- Carries an inductive switch, M8 x 1 with a 13 mm lock nut, over a hole in a robot casting, and lets a fitter set its position.
- The hole is 13 diameter, and its centre is the datum. The switch passes through it.
- The casting has one M5 thread, 19 from the datum.
- Setting range: 2.5 mm each way, along the line from hole to thread. The hole must stay covered throughout.
- Load: only the switch, 23 g at most, and its lead, on a moving arm.
- Dust and spatter outside.
- Three in each robot, 2,400 a year.

At 2,400 a year a flat piece that needs only one tapped hole is the cheapest answer: laser-cut from 4 mm S235, tapped, tumbled and blackened. The 4 mm gives the M8 x 1 thread four turns, and the lock nut secures the switch.

A single M5 screw in a slot holds the plate. The slot is 5.5 wide and lets the plate move 2.5 each way, exactly what the switch's 8 mm body can use in a 13 mm hole. The plate is 17 wide and reaches 9.5 past the switch's axis. At the end of its travel it still reaches 7 past the hole's centre, and the hole's radius is 6.5, so the opening stays covered. The length of 39 leaves about 5 mm of steel beyond the slot. The ends are rounded by 6.

CAD program (FreeCAD, mm):

```python
"""Switch plate."""

import FreeCAD as App
import Part
from FreeCAD import Vector

CLEARANCE = {3: 3.4, 4: 4.5, 5: 5.5, 6: 6.6, 8: 9, 10: 11, 12: 13.5, 16: 18}
SWITCH_PLATE = (39, 17, 4)
SWITCH_SCREW = 19
SWITCH_SHIFT = 2.5


def slot(x, shift, d, depth):
    r = d / 2
    left, right = x - shift, x + shift
    outline = Part.Wire([
        Part.LineSegment(Vector(left, -r, 0), Vector(right, -r, 0)).toShape(),
        Part.Arc(Vector(right, -r, 0), Vector(right + r, 0, 0), Vector(right, r, 0)).toShape(),
        Part.LineSegment(Vector(right, r, 0), Vector(left, r, 0)).toShape(),
        Part.Arc(Vector(left, r, 0), Vector(left - r, 0, 0), Vector(left, -r, 0)).toShape(),
    ])
    return Part.Face(outline).extrude(Vector(0, 0, depth))


def make_switch_plate():
    """Holds a round switch over its way, and slides under one screw"""
    length, width, thickness = SWITCH_PLATE
    middle = SWITCH_SCREW / 2 + 0.5
    plate = Part.makeBox(length, width, thickness, Vector(middle - length / 2, -width / 2, 0))
    corners = [e for e in plate.Edges if abs(e.CenterOfMass.z - thickness / 2) < 1e-6]
    plate = plate.makeFillet(6, corners)
    plate = plate.cut(slot(SWITCH_SCREW, SWITCH_SHIFT, CLEARANCE[5], thickness))
    return plate.cut(Part.makeCylinder(8 / 2, thickness))


result = make_switch_plate()
Part.show(result)
```
